An inductive switch, M30 x 80 mm and 190 g, looks down from a rail cart at steel ramps between the rails, and this part holds it; 200 are needed a year. The switch stands upright with its axis 70 mm from the flat side of a welded steel beam and its lower face 50 mm above the rail; two nuts, 36 mm across flats and 5 mm thick, clamp it, and must allow its height to be set. Another plate stands 32 mm from the switch's axis, on the side toward the wheel, and the place is dusty and shaken by rail joints.

The switch weighs little, so stiffness and a simple weld matter more than strength. A flat S235 plate, 10 mm thick and cut by laser, stands out from the beam and is welded to it along one edge. It needs no bend and no screws of its own.

The neighbouring plate, 32 mm from the axis, limits the width. I take 56 mm, so the edge stays 4 mm clear. A square corner wouldn't clear that plate's weld, though: the plate is joined to the same side of the beam, and on steel 20 and 25 mm thick its fillet has a leg of about 8 mm, which would hold the corner 4 mm off the beam. So both corners of the welded edge have snipes of 10 x 10 mm. The edge then starts 14 mm from the neighbouring plate, 6 mm beyond its fillet; the 36 mm left between the snipes are ample to weld for so light a switch, and the plate fits either way up. The nuts are about 42 mm over their corners, and still bear fully on the plate. The hole is 31 mm, which passes the M30 thread freely; the nuts above and below then set the height anywhere along it.

The plate ends 28 mm beyond the axis, 98 mm long in all. Its two free corners have 12 mm radii, as people reach in here to set the switch.

The part in build123d (millimetres):

```python
"""Switch bracket."""

from build123d import *

TRACK = 1480  # wheel centres, for 1435 gauge on 24 kg/m rail
WHEEL_X = TRACK / 2
BEAM_T = 25
BEAM_INSIDE = 160
WEB_IN = WHEEL_X - BEAM_INSIDE / 2 - BEAM_T
SENSOR_D = 30
SENSOR_X = 565
SENSOR_PLATE_W = 56
SENSOR_PLATE_T = 10
SENSOR_PLATE_SNIPE = 10  # at the welded edge, to pass the neighbouring plate's fillet


def outline(*points):
    """A polygon through (x, y), or (x, y, radius) for a rounded corner."""
    area = sum(a[0] * b[1] - a[1] * b[0] for a, b in zip(points, points[1:] + points[:1]))
    with BuildSketch() as shape:
        Polygon(*[p[:2] for p in (points if area > 0 else points[::-1])], align=None)
        for x, y, radius in (p for p in points if len(p) == 3):
            fillet(shape.vertices().sort_by_distance((x, y, 0))[0], radius)
    return shape.sketch


half, edge, snipe = SENSOR_PLATE_W / 2, WEB_IN - SENSOR_X, SENSOR_PLATE_SNIPE  # the edge at +x is welded to the beam
with BuildPart() as bracket:
    extrude(outline((-half, -half, 12), (edge - snipe, -half), (edge, snipe - half),
                    (edge, half - snipe), (edge - snipe, half), (-half, half, 12)), SENSOR_PLATE_T)
    Hole(SENSOR_D / 2 + 0.5)

result = bracket.part
```
